- This gear turns the pivot shaft of a rover that steers by bending in the middle.
- Drive: a hardened pinion, module 1.5, 20 teeth, 20 degrees, 11 mm face, 90 mm from the pivot axis.
- Torque at the pivot: 60 N m rated, 90 N m peak, either way. Travel is 40 degrees each way.
- Shaft: 20 mm, with two opposite 6 mm keys, 9 mm long, that stand 2.5 mm out of it. With the rover straight, they lie on the line to the pinion.
- End stops: two fixed posts, 9.5 mm across, 43 mm from the axis, at 97 degrees each side of the line to the pinion. The gear must land on them at 42 degrees.
- Room: guards round the pinion leave a slot 13 mm high, which ends 78.5 mm from the axis.
- Open to dust. Yearly need: 3.

A 90 mm centre distance with a 20-tooth pinion gives 100 teeth and a 5:1 ratio. Only part of the circle ever meshes, so I keep 27 teeth, 48.6 degrees each side. Their straight flanks meet the posts at 42 degrees, with nearly two teeth still beyond the line to the pinion.

At 90 N m the tooth force is 90 / 0.075 = 1,200 N. On a 9.53 mm face the root sees about 1,200 / (9.53 × 1.5 × 0.44) = 190 MPa. C45 takes that. The flanks are worse off: with 190 for steel on steel and 2.5 for 20 degree teeth, they see about 190 × 2.5 × √(1,200 / (9.53 × 30) × 6 / 5) = 1,070 MPa. Soft C45 bears about 600, so the teeth must be induction-hardened, to 50-55 HRC. That also helps against grit. The thickness also passes the 13 mm slot.

Both keys are used. One alone would bear 9,000 / (2.5 × 9) = 400 MPa; two see 200.

The blank is cut by laser, then bored, hobbed and broached, and its teeth are hardened last. The same cut opens a window in the web, which leaves at least 14 mm under the tooth roots. The hub is 42 mm across.

CAD program (build123d, mm):

```python
"""Steering sector."""

import math
from build123d import *

T_GEAR = 9.53
SHAFT_D = 20
KEY_W = 6
KEY_OUT = 2.8
MODULE = 1.5
STEER_TEETH = 100
BACKLASH = 0.15
SECTOR_TEETH = 27
SECTOR_HALF = 180 * SECTOR_TEETH / STEER_TEETH
BELOW = (Align.CENTER, Align.CENTER, Align.MAX)
MIDDLE = [(0, 0)]


def polar(r, degrees):
    return r * math.cos(math.radians(degrees)), r * math.sin(math.radians(degrees))


def level(z, up=1):
    """The plane at height z, facing up or down; its x is the piece's."""
    return Plane((0, 0, z), (1, 0, 0), (0, 0, up))


def outline(*corners):
    """A sketch through corners (x, y); a third number rounds that corner, or chamfers it if negative."""
    with BuildSketch() as sketch:
        Polygon(*[c[:2] for c in corners], align=None)
        for x, y, size in (c for c in corners if len(c) > 2):
            corner = sketch.vertices().sort_by_distance((x, y, 0))[0]
            fillet(corner, size) if size > 0 else chamfer(corner, -size)
    return sketch.sketch


def block(xs, ys, zs, mode=Mode.ADD):
    with Locations((min(xs), min(ys), min(zs))):
        Box(abs(xs[1] - xs[0]), abs(ys[1] - ys[0]), abs(zs[1] - zs[0]), align=Align.MIN, mode=mode)


def holes(spots, d, depth, face):
    with Locations(face), Locations(*spots):
        Cylinder(d / 2, depth, align=BELOW, mode=Mode.SUBTRACT)


def keyed_bore(d, key, reach, length):
    holes(MIDDLE, d, length, level(length))
    block((0, reach), (-key / 2, key / 2), (0, length), Mode.SUBTRACT)


def gear(module, teeth, backlash):
    """Involute teeth of 20 degrees, the first on +x."""
    pitch, pressure = module * teeth / 2, math.radians(20)
    base, tip, root = pitch * math.cos(pressure), pitch + module, pitch - 1.25 * module
    involute = lambda a: math.tan(a) - a
    half = lambda r: math.degrees((math.pi * module / 2 - backlash) / 2 / pitch + involute(pressure) - involute(math.acos(min(base / r, 1))))
    low = max(base, root)
    flank = (low, (low + tip) / 2, tip)
    with BuildLine() as tooth:
        for side in (-1, 1):
            ThreePointArc(*[polar(r, side * half(r)) for r in flank])
            if low > root:
                Line(polar(root, side * half(low)), polar(low, side * half(low)))
        Line(polar(tip, -half(tip)), polar(tip, half(tip)))
        Line(polar(root, half(low)), polar(root, 360 / teeth - half(low)))
    return Face(Wire([edge.rotate(Axis.Z, 360 * k / teeth) for k in range(teeth) for edge in tooth.edges()]))


def sector_shape(radius):
    with BuildSketch() as sketch:
        Circle(radius)
        add(outline((0, 0), polar(3 * radius, -SECTOR_HALF), polar(3 * radius, SECTOR_HALF)), mode=Mode.INTERSECT)
        Circle(21)
        fillet([v for v in sketch.vertices() if abs(math.hypot(v.X, v.Y) - 21) < 0.01 and v.X > 0 and abs(v.Y) > 1], 6)
        add(outline((32, -9, 4), polar(58, -30) + (5,), (62, 0, 40), polar(58, 30) + (5,), (32, 9, 4)), mode=Mode.SUBTRACT)
    return sketch.sketch


with BuildPart() as sector:
    extrude(gear(MODULE, STEER_TEETH, BACKLASH), T_GEAR)
    extrude(sector_shape(MODULE * STEER_TEETH), T_GEAR, mode=Mode.INTERSECT)
    keyed_bore(SHAFT_D + 0.03, KEY_W, SHAFT_D / 2 + KEY_OUT, T_GEAR)
    block((-SHAFT_D / 2 - KEY_OUT, 0), (-KEY_W / 2, KEY_W / 2), (0, T_GEAR), Mode.SUBTRACT)  # the second key

result = sector.part
```
